Four arms of a small quadcopter are held between two plates. This is the upper one, which also carries the electronics.

- The arms lie at 45 degrees to the craft's axes. Measured from the centre along each arm, M2.5 screws sit at 35.5 mm on its line, and at 61.5 mm, 15.5 mm to either side.
- Rotor thrust makes each arm push inward with up to 63 N in the plate's plane.
- A three-wire signal lead with a 2.5 x 7.6 mm plug comes up through each arm, 51 mm out.
- An autopilot mount is taped on along two strips, 6 x 44 mm, at x = ±17.5.
- A receiver is taped on to the right, on a strip 16 x 40 mm centred at x = 37.5, y = -1.
- No current flows through it. 1,000 are needed a year.

With forces only in its plane and no circuit, a flat plate of bare 1.6 mm FR4 is enough, drilled and routed without any tooling.

Each corner ends in an edge square to its arm, wide enough for the outer pair of screws. Between the corners the sides curve in to 48 mm from the centre, since nothing is fixed there. The plate measures about 119 mm over its corners.

The twelve screw holes are 2.9 mm. A rounded triangular window between each arm's three screws lets the signal lead and its plug through.

There are further slots along the middle line. Even there 23 mm of width remains, or 37 mm². Two arms push across that line with 2 x 63 x cos 45° = 89 N, which makes 2.4 MPa, so the openings cost no useful strength.

CAD program (CadQuery, mm):

```python
"""Top plate."""

from math import cos, radians, sin
import cadquery as cq

PLATE_T = 1.6
ROTORS = {"front left": (225, -1, -41), "front right": (315, 1, 41), "rear right": (45, -1, -45), "rear left": (135, 1, 50)}
ARM_ANGLES = [angle for angle, _, _ in ROTORS.values()]
TOP_SCREWS = ((35.5, 0), (61.5, -15.5), (61.5, 15.5))
TOP_EDGE_R, TOP_CORNER_W, TOP_WAIST = 66.5, 36, 48
TOP_TAB, TOP_WINDOW = (3, 5), ((39, 0), (59, -14), (59, 14))
TOP_SIDE_SLOT, TOP_THIN_SLOT, TOP_MIDDLE = (42, 14, 5.5), (24, 24, 2), (14, 12)
M25_CLEAR = 2.9


def polar(r, angle):
    return r * cos(radians(angle)), r * sin(radians(angle))


def turned(point, angle):
    x, y = point
    return x * cos(radians(angle)) - y * sin(radians(angle)), x * sin(radians(angle)) + y * cos(radians(angle))


def round_arms(points):
    return [turned(point, angle) for angle in ARM_ANGLES for point in points]


def top_plate_blank():
    tab, wide = TOP_EDGE_R + TOP_TAB[0], TOP_TAB[1] / 2
    edge = [(TOP_EDGE_R, -TOP_CORNER_W / 2), (TOP_EDGE_R, -wide), (tab, -wide), (tab, wide), (TOP_EDGE_R, wide), (TOP_EDGE_R, TOP_CORNER_W / 2)]
    plan = cq.Workplane("XY").moveTo(*turned(edge[0], ARM_ANGLES[0]))
    for angle in ARM_ANGLES:
        for point in edge[1:]:
            plan = plan.lineTo(*turned(point, angle))
        plan = plan.threePointArc(polar(TOP_WAIST, angle + 45), turned(edge[0], angle + 90))
    return plan.close().extrude(PLATE_T).edges("|Z").fillet(1)


def window(angle):
    points = [turned(point, angle) for point in TOP_WINDOW]
    return cq.Workplane("XY").polyline(points).close().extrude(PLATE_T).edges("|Z").fillet(2)


def side_slot():
    """A slot with round ends along an arc that bows 1.5 towards the middle."""
    x, half, wide = TOP_SIDE_SLOT
    bow, reach, w = 1.5, half - 2, wide / 2
    r = (reach**2 + bow**2) / (2 * bow)
    s, c = reach / r, (r - bow) / r
    near = (x - w * c, reach + w * s)
    tip = (x + w * s, reach + w * c)
    far = (x + w * c, reach - w * s)
    return (
        cq.Workplane("XY")
        .moveTo(near[0], -near[1])
        .threePointArc((x - bow - w, 0), near)
        .threePointArc(tip, far)
        .threePointArc((x - bow + w, 0), (far[0], -far[1]))
        .threePointArc((tip[0], -tip[1]), (near[0], -near[1]))
        .close()
        .extrude(PLATE_T)
    )


plate = top_plate_blank()
for angle in ARM_ANGLES:
    plate = plate.cut(window(angle))

slot = side_slot()
middle = cq.Workplane("XY").rect(*TOP_MIDDLE).extrude(PLATE_T).edges("|Z").fillet(1.5)
plate = plate.cut(slot).cut(slot.mirror("YZ")).cut(middle)

thin_x = TOP_THIN_SLOT[0] - 1
plate = (
    plate.pushPoints([(-thin_x, 0), (thin_x, 0)])
    .slot2D(*TOP_THIN_SLOT[1:])
    .cutThruAll()
    .pushPoints(round_arms(TOP_SCREWS))
    .circle(M25_CLEAR / 2)
    .cutThruAll()
)

result = plate
```
